The end of a router's side wall shows a plate, screw heads and the end of a bellows, and this cover hides them and keeps hands off. Measure x from the wall's middle towards the table, y inward from the wall's end and z from the floor. The wall is 160 mm wide and has a 2 mm liner on its table side, up to z 715. Screw heads stand out about 7 mm from the end. The outer face has M5 threads at y 58, z 460 and 537; the liner has an M4 nut at y 50, z 655. A lip begins at y 68. At the machine's rear, a sheet from wall to wall meets the liner from y 28 to 58, up to z 580. Foam, wood and stone dust fall on it; 120 are needed a year.

Nothing loads this cover but a knock, so I fold it from 1.5 mm DC01. For 120 a year, laser and brake need no tooling.

Inside it is 162 mm wide, which fits over wall and liner together. It reaches from z 404 to 717, just over the liner, and back to y 68, where the lip starts. The face stands 33 mm ahead of the wall, well clear of the screw heads. Its four edges slope back, 20 mm in over 25 mm of depth, so there is no square corner at knee height. The bottom is open, and dust falls out.

Two 5.5 mm holes and one 4.5 mm hole meet the given threads. The side towards the table is stepped round the rear sheet: it stops 3 mm short of it, and passes 2 mm above it. The outer cut edges are broken by 0.3 mm before powder-coating.

The model, in CadQuery:

```python
"""Left post cap."""

import math
import cadquery as cq

POST = 160
SHEET = 2
COVER_T = 1.5
EDGE_BREAK = 0.3  # the chamfer on cut edges that a hand or a cable meets
POST_CAP_Y, POST_CAP_Z, POST_CAP_BEVEL = (-33, -8, 68), (404, 717), 20
POST_CAP_STEP = (25, 545, 582)
POST_CAP_SCREWS, POST_CAP_INNER_SCREW = [(58, 460), (58, 537)], (50, 655)
CLEAR = {3: 3.4, 4: 4.5, 5: 5.5, 6: 6.6, 8: 9, 10: 11}


def fold(t, *panels):
    """Sheet of thickness t, bent to an inside radius t. A panel is the corners of an outer face; it is bent
    from the first earlier panel that shares an edge with it, and other shared edges are corner seams."""
    panels = [[cq.Vector(*p) for p in panel] for panel in panels]
    middle = sum((p for panel in panels for p in panel), cq.Vector()) * (1 / sum(map(len, panels)))
    inward = []
    for panel in panels:
        normal = sum((a.cross(b) for a, b in zip(panel, panel[1:] + panel[:1])), cq.Vector()).normalized()
        if normal.dot(middle - panel[0]) < 0:
            panel.reverse()
            normal = normal * -1
        inward.append(normal)
    edges = [list(zip(panel, panel[1:] + panel[:1])) for panel in panels]
    across = [[next((j for j, other in enumerate(edges) if (b, a) in other), None) for a, b in own] for own in edges]
    parent = [min((j for j in near if j is not None and j < i), default=None) for i, near in enumerate(across)]
    body = cq.Workplane()
    flats = []
    for i, own in enumerate(edges):
        lines = []
        for (a, b), j in zip(own, across[i]):
            half = 0 if j is None else math.tan(inward[i].getAngle(inward[j]) / 2)
            setback = 0 if j is None else 2 * t * half if parent[i] == j or parent[j] == i else t * half + 0.1
            along = (b - a).normalized()
            lines.append((a + inward[i].cross(along) * setback, along))
        flat = [
            p + u * ((q - p).cross(v).dot(inward[i]) / u.cross(v).dot(inward[i]))
            for (p, u), (q, v) in zip(lines[-1:] + lines, lines)
        ]
        flats.append(flat + flat[:1])
        body = body.union(cq.Solid.extrudeLinear(cq.Wire.makePolygon(flat, close=True), [], inward[i] * t))
    for i, j in list(enumerate(parent))[1:]:
        a, b = flats[j][across[j].index(i):][:2]
        c, d = flats[i][across[i].index(j):][:2]
        along = (b - a).normalized()
        a, b = a + along * max(0, (d - a).dot(along)), b + along * min(0, (c - b).dot(along))
        section = cq.Wire.makePolygon([a, b, b + inward[j] * t, a + inward[j] * t], close=True)
        center = a + inward[j] * (2 * t)
        angle = math.degrees(inward[i].getAngle(inward[j]))
        body = body.union(cq.Solid.revolve(section, [], angle, center, center - along))
    return body


def cut_edges(part, t):
    """The long edges of a sheet's cut faces."""
    rims = [f for f in part.faces("%PLANE").vals() if any(abs(e.Length() - t) < 0.001 for e in f.Edges())]
    return [e for f in rims for e in f.Edges() if e.Length() > 15 * t]


def outer_cut_edges(part, t):
    """Those on the outside of a folded cover."""
    middle = part.val().BoundingBox().center
    walls = [
        f
        for f in part.faces("%PLANE").vals()
        if f.Area() > t * f.outerWire().Length() and f.normalAt().dot(f.Center() - middle) > 0
    ]
    outside = [e for wall in walls for e in wall.Edges()]
    return [e for e in cut_edges(part, t) if any(e.isSame(other) for other in outside)]


def make_right_post_cap(edge=EDGE_BREAK):
    x0, x1 = -POST / 2 - SHEET - COVER_T, POST / 2 + COVER_T
    (face, y0, y1), (z0, z1), b = POST_CAP_Y, POST_CAP_Z, POST_CAP_BEVEL
    step, low, high = POST_CAP_STEP
    front = [(x0 + b, face, z0 + b), (x1 - b, face, z0 + b), (x1 - b, face, z1 - b), (x0 + b, face, z1 - b)]
    rim = [(x0, y0, z0), (x1, y0, z0), (x1, y0, z1), (x0, y0, z1)]
    part = fold(
        COVER_T,
        front,
        *[[front[i - 1], front[i], rim[i], rim[i - 1]] for i in range(4)],
        [rim[1], rim[2], (x1, y1, z1), (x1, y1, z0)],
        [rim[2], rim[3], (x0, y1, z1), (x1, y1, z1)],
        [rim[3], rim[0], (x0, 1, z0), (x0, 1, low), (x0, step, low), (x0, step, high), (x0, y1, high), (x0, y1, z1)],
    )
    if edge:
        part = part.newObject(outer_cut_edges(part, COVER_T)).chamfer(edge)
    screws = (
        cq.Workplane("YZ", origin=(x1, 0, 0))
        .pushPoints(POST_CAP_SCREWS)
        .circle(CLEAR[5] / 2)
        .extrude(-COVER_T)
    )
    inner_screw = (
        cq.Workplane("YZ", origin=(x0, 0, 0))
        .pushPoints([POST_CAP_INNER_SCREW])
        .circle(CLEAR[4] / 2)
        .extrude(COVER_T)
    )
    return part.cut(screws).cut(inner_screw)


edge = EDGE_BREAK

result = make_right_post_cap(edge).mirror("YZ")
```
